Hold a 42 mm stepper motor beside the end of a feeder arm, where it drives a toothed belt that must be tensioned at assembly. The arm's flat top is 20 mm wide with two M3 threads on its centre line; taking the first as datum, the second is 20.5 mm further along x, the motor's face lies at x = 33 with its shaft pointing back, and the axis runs 54 mm to the side and 23.5 mm up. From the side away from the motor, a carriage that the belt draws over the arms comes to within 6 mm of the centre line. The motor has M3 holes on a 31 mm square and a 22 mm pilot, and the belt, 14.5 mm from its face, pulls toward the arm with up to 60 N; 300 brackets a year.

An L of 2.5 mm 5052 sheet does this with one fold: the foot lies on the arm and the upright carries the motor out to the side. It is laser-cut, which gives the slots for nothing, then folded, tumbled and anodised.

Pilot and screw holes are slots 3 mm longer than wide, along the belt. The motor slides in them until the belt is tight, and no separate tensioner is needed.

The belt pulls 14.5 mm from the motor's face and so bends the upright where it leaves the foot. There it is about 33 mm high: 60 x 14.5 / (33 x 2.5² / 6) = 25 MPa, well below yield. The top edge slopes from the motor down to the foot, which keeps height where the bending is. Beyond the fold the upright's lower edge stays 1 mm above the arm's level. The foot is 25 mm wide and reaches past the arm toward the motor, to shorten the overhang. On the other side foot and upright end 5 mm from the centre line, 1 mm clear of the carriage.

CAD program (build123d, mm):

```python
"""Stepper bracket."""

import math
from functools import cache
from build123d import *

UP = (0, 0, 1)
RIGHT = (1, 0, 0)
BOTH = (-1, 1)
CLEARANCE = {2: 2.4, 3: 3.4, 4: 4.5, 5: 5.5}
MGN9 = dict(w=9, h=6.5, pitch=20, screw=3, sunk=3.5, block_w=20, block_h=10, under=2, thread=3)
NEMA17 = (42, 31, 22, 3)
RISER_H = 29
BRACKET_SCREW_X = (117.5, 138)
CARRIAGE_T = 6
CARRIAGE_Z = RISER_H + MGN9["block_h"]
PULLEY_D = 12.2
BELT_T = 1.4
BELT_Z = CARRIAGE_Z + CARRIAGE_T + BELT_T + PULLEY_D / 2
STEPPER_OUT, STEPPER_BRACKET_T, STEPPER_FACE_X = 54, 2.5, 150.5


def facing(point, way, across=None):
    """A place whose z axis points along way."""
    return Location(Plane(point, z_dir=way, x_dir=across) if across else Plane(point, z_dir=way))


def on_z(z, points, way=UP):
    return [facing((x, y, z), way) for x, y in points]


def grid(across, along=None, at=(0, 0)):
    """The four corners of a hole pattern."""
    return [(at[0] + i * across / 2, at[1] + j * (along or across) / 2) for i in BOTH for j in BOTH]


def block(x, y, z, mode=Mode.ADD):
    with Locations((sum(x) / 2, sum(y) / 2, sum(z) / 2)):
        Box(abs(x[1] - x[0]), abs(y[1] - y[0]), abs(z[1] - z[0]), mode=mode)


def drill(places, d, depth):
    with Locations(*places):
        Cylinder(d / 2, depth, align=(Align.CENTER, Align.CENTER, Align.MAX), mode=Mode.SUBTRACT)


def setback(t, radius, angle=90):
    return (radius + t) * math.tan(math.radians(abs(angle)) / 2)


def fold(point, outward, normal, length, t, radius, angle=90):
    """Bends a sheet toward normal at an edge of its underside; returns the flange's underside, with y running on from the bend."""
    edge = Plane(point, x_dir=Vector(outward).cross(Vector(normal)), z_dir=normal).location
    centre = Pos(0, 0, t + radius if angle > 0 else -radius)
    with BuildSketch(edge * Rot(90, 0, 0)) as section:
        Rectangle(length, t, align=(Align.CENTER, Align.MIN))
    line = Plane(edge * centre)
    revolve(section.sketch, Axis(line.origin, line.x_dir * math.copysign(1, angle)), abs(angle))
    return Plane(edge * centre * Rot(angle, 0, 0) * centre.inverse())


def stepper_bracket(hand):
    """Its foot lies on the arm; slots let the motor tension the belt. The first thread, the brief's datum, is at x = 117.5, y = 0; the arm's top is z = 0."""
    t, (frame, square, pilot, screw) = STEPPER_BRACKET_T, NEMA17
    back, foot, axis = setback(t, t), (-5 * hand, 20 * hand), (hand * STEPPER_OUT, BELT_Z - RISER_H)
    with BuildPart() as bracket:
        block((112, STEPPER_FACE_X - back), foot, (0, t))
        fold((STEPPER_FACE_X - back, sum(foot) / 2, 0), RIGHT, UP, abs(foot[1] - foot[0]), t, t)
        with BuildSketch(Plane.YZ.offset(STEPPER_FACE_X)) as upright:
            outline = [(-5, back), (24, back), (24, 1), (STEPPER_OUT + 23, 1), (STEPPER_OUT + 23, axis[1] + 22), (STEPPER_OUT - 24, axis[1] + 22), (-5, 20)]
            Polygon(*[(hand * y, z) for y, z in outline[::hand]], align=None)
            with Locations(axis):
                SlotCenterToCenter(3, pilot + 0.5, mode=Mode.SUBTRACT)
            with Locations(*grid(square, at=axis)):
                SlotCenterToCenter(3, CLEARANCE[screw], mode=Mode.SUBTRACT)
        extrude(upright.sketch, amount=-t)
        drill(on_z(t, [(x, 0) for x in BRACKET_SCREW_X]), CLEARANCE[3], t)
    return bracket.part


@cache
def make_stepper_bracket():
    return stepper_bracket(1)


result = make_stepper_bracket()
```
